An infrared sensor must look forward at a cup from a fixed height, and this upright piece holds it. Heights run from the deck's top face on the centre line. The deck has a slot 10.2 × 2.6 mm below; a shelf with the same slot has its underside 50.5 up. The circuit board, 17 wide, lies against the back from 5.5 to 35.5 up. Its 1.6 mm thickness is held by two 2.3 × 4 mm screws, 16 up and 4.8 to each side. The sensor head, 5.8 wide and 10.2 high, is centred 29.8 up and stands 7 proud of the board. Four solder tails, 2.54 apart, stick out 1.4 mm at 7.8 up. Pulling the plug puts 17 N on a screw. 20,000 a year, used indoors near water.

The board has to lie flat, yet both the sensor head and the solder tails stand out of its front. Through cuts solve both, so the strip is laser cut from 2.5 mm plywood.

It is 17 mm wide, like the board, and 50.5 mm between shoulders. A 10 mm tab at each end goes into deck and shelf; trapped between them, it needs no screw.

The window is 6.2 × 10.6 mm, 0.2 mm clear all round the head, which then looks out 4.5 mm past the front face. Beside it 5.4 mm of wood remains on each side. A cross slot of 11 × 1.8 mm clears the tails, whose row is 8.3 mm long.

The screws pass the board and bite 2.4 mm into the sheet through 1.8 mm pilot holes, so their tips stay inside the front face. Their estimated hold is 50 N.

CAD program (OpenSCAD, mm):

```openscad
/* Sensor strip, drawn flat: y runs up from the deck's top face, z from the
   front face to the back. BASE_H and SENSOR_Z are heights above the table;
   SENSOR_SCREWS, EYE_Y and HEADER_Y count from the line of the screws. */

$fn = 96;

PLY = 2.5;
TAB = 10;
TAB_OUT = PLY - 0.2;  // just under flush: deck and shelf are 2.5 thick too
TAB_LEAD = 0.3;  // lead-in on each corner of a tab
PILOT = 1.8;
CORNER = 1;
BASE_H = 30;
STRIP_W = 17;
STRIP_H = 50.5;
SENSOR_Z = BASE_H + 16;
SENSOR_SCREWS = [[-4.8, 0], [4.8, 0]];
EYE_Y = 13.8;
HEADER_Y = -8.2;
RELIEF_L = 11;  // takes the header's solder tails
RELIEF_W = 1.8;
EYE_L = 10.2;
EYE_W = 5.8;
EYE_PLAY = 0.4;

// A tab along x that reaches out to either side of a panel's edge.
module tab(width) {
    hull() {
        square([width, 2 * (TAB_OUT - TAB_LEAD)], center = true);
        square([width - 2 * TAB_LEAD, 2 * TAB_OUT], center = true);
    }
}

module strip() {
    linear_extrude(PLY)
        difference() {
            union() {
                offset(r = CORNER)
                    offset(delta = -CORNER)
                        translate([-STRIP_W / 2, 0])
                            square([STRIP_W, STRIP_H]);
                for (y = [0, STRIP_H])
                    translate([0, y])
                        tab(TAB);
            }
            translate([0, SENSOR_Z - BASE_H]) {
                translate([0, EYE_Y])
                    square([EYE_W + EYE_PLAY, EYE_L + EYE_PLAY], center = true);
                for (p = SENSOR_SCREWS)
                    translate(p)
                        circle(d = PILOT);
                translate([0, HEADER_Y])
                    square([RELIEF_L, RELIEF_W], center = true);
            }
        }
}

strip();
```
